In a camera's shutter, the two ribbons of one curtain run along in front of the film gate's plate and must then turn through about 96° toward their spring roller. This part turns them.

Positions are from its pin's axis; heights from the chamber's floor:
- Pin: fixed, 2.02 mm across, from floor to ceiling, 45 mm.
- Ribbons: 0.2 mm thick and 2.5 mm wide, at 8.5 to 11 mm and 36 to 38.5 mm. They pass between the part and the gate plate.
- Gate plate: its face is 2.2 mm behind the axis.
- Chamber's side wall: 2 mm from the axis, on the side where the ribbons turn. It meets the floor in a round of 0.75 mm radius and the ceiling in one of 2 mm.
- Another roller, 7.2 mm across when full of cloth, has its axis 5.4 mm away.
- Pull: up to 0.5 N in the ribbons, so 0.75 N on the pin.
- About 40 mm of ribbon passes in each run, within a small fraction of a second; low inertia and friction.
- 150 a year.

The neighbours leave little room. The full roller allows a radius of 1.79 mm; less the ribbon, the side wall allows 1.8 mm and the gate plate 2.0 mm. An outside diameter of 3.2 mm keeps 0.19 mm from the full roller, and leaves the ribbon 0.2 mm to the wall and 0.4 mm to the plate.

Drawn aluminium tube (6061-T6) suits this: it is light, so the ribbons spin it up easily, and only its ends and bore need work. It is cut to 44 mm, chamfered at both ends, reamed from both ends to 2.1 mm and anodised black. The wall is 0.55 mm, ample for 0.75 N.

One plain roller carries both ribbons, so they move together and the curtain stays square. It has 0.55 mm of end play before its top edge meets the round under the ceiling, which does no harm, as the ribbons lie well inside its ends.

The model, in CadQuery:

```python
"""Guide roller, upright on its pin's axis. The chamber's floor is at z = 9."""

import cadquery as cq

FLOOR_Z = 9
GUIDE_R = 1.6

ROLLER_TOP = 53

result = (
    cq.Workplane("XY", origin=(0, 0, FLOOR_Z))
    .circle(GUIDE_R)
    .extrude(ROLLER_TOP - FLOOR_Z)
    .faces("<Z or >Z")
    .edges()
    .chamfer(0.35)
    .faces(">Z")
    .workplane()
    .hole(2.1)
)
```
